The front of a drone's motor pod is an open fork of metal, 24 mm between its cheeks, with a round nose of 30 mm radius about the tilt axis. Gears turn inside. Close the front, from above the axis round to below it, and 22 mm further back along the underside.

Datum: tilt axis at the pod's middle; x across, y aft, z up. The gear wheel has a 27 mm tip radius and fills x = 4.5 to 10.5. Its hub, 16 across, runs from there to x = -5.5.

A 5 mm motor lead lies at x = -1. It leaves upward in hover and swings with the motor through 90° to straight ahead in cruise. It may not touch gear or hub, nor bend tighter than 15 mm on its centre line. The motor's carrier sweeps past at 36 mm radius. Cooling air should enter low in front. 35 m/s, rain, -20 to 50 °C. 300 a year, two per aircraft.

The cover continues the metal nose: a half ring of 30 mm outside radius and 2.5 mm wall, 23.9 mm wide, so it slips between the cheeks and is bonded there. The wheel's teeth pass 0.5 mm inside it, and the carrier 6 mm outside. A flat tongue closes the underside back to y = 22.

The lead sets the rest. A slot 6 mm wide, centred on it and eased to 8 mm at the outside, runs from the top round to 3 mm below the axis, so the lead can follow the motor. Inside, a saddle of 12.5 mm radius carries it in cruise. With half the lead's thickness that makes the 15 mm bend, and the saddle clears the hub by 1 mm. A guard wall from x = 2 to 3.8 stands between lead and teeth, 0.7 mm from the wheel.

A 17 mm wide opening low in front lets in air. Ring, saddle and guard in one piece would be awkward to mould, so it is printed in ASA, lying on its side.

The model, in CadQuery:

```python
"""Pod nose cover. Closes the clevis over the gears: a slot for the motor's lead above, the cooling inlet below.
In cruise the lead lies on its saddle, clear of the wheel's hub, and its guard keeps it off the teeth."""

import cadquery as cq

nose_r = 30
slot_half = 12
wheel_hub_d = 16
phase_d = 5
phase_bend = 15
guard_xs, lead_slot = (2, 3.8), 4  # the wall between that lead and the gears, and half of its slot in the nose


def rod(x, d, length):
    return cq.Workplane("YZ", origin=(x, 0, 0)).circle(d / 2).extrude(length)


def block(xs, ys, zs):
    return cq.Workplane(origin=(xs[0], ys[0], zs[0])).box(
        xs[1] - xs[0], ys[1] - ys[0], zs[1] - zs[0], centered=False
    )


wall, hub_room = 2.5, wheel_hub_d / 2 + 1
half_width = slot_half - 0.05

shell = (
    cq.Workplane("YZ")
    .circle(nose_r)
    .circle(nose_r - wall)
    .extrude(half_width, both=True)
    .intersect(block((-slot_half, slot_half), (-nose_r - 1, 0), (-nose_r - 1, nose_r + 1)))
)
floor = block((-half_width, half_width), (0, 22), (-nose_r, -nose_r + wall))
guard = (
    cq.Workplane("YZ", origin=(guard_xs[0], 0, 0))
    .circle(nose_r - 1)
    .circle(hub_room)
    .extrude(guard_xs[1] - guard_xs[0])
    .intersect(block((0, slot_half), (-nose_r, 0), (-nose_r, nose_r)))
)
saddle = (
    cq.Workplane("YZ", origin=(guard_xs[0], 0, 0))
    .circle(phase_bend - phase_d / 2)
    .circle(hub_room)
    .extrude(-2 * phase_d)
    .intersect(block((-slot_half, slot_half), (-nose_r, 0), (0, nose_r)))
)

lead_room = block((-lead_slot, guard_xs[0]), (-40, 5), (-3, 40)).cut(rod(-slot_half, 2 * phase_bend, 2 * slot_half))
inlet = block((-8.5, 8.5), (-40, -13), (-40, -9))
nose_slot = block((-lead_slot, lead_slot), (-40, 5), (-3, 40)).cut(rod(-slot_half, 2 * nose_r - 2, 2 * slot_half))

result = shell.union(floor).union(guard).union(saddle).cut(lead_room).cut(inlet).cut(nose_slot)
```
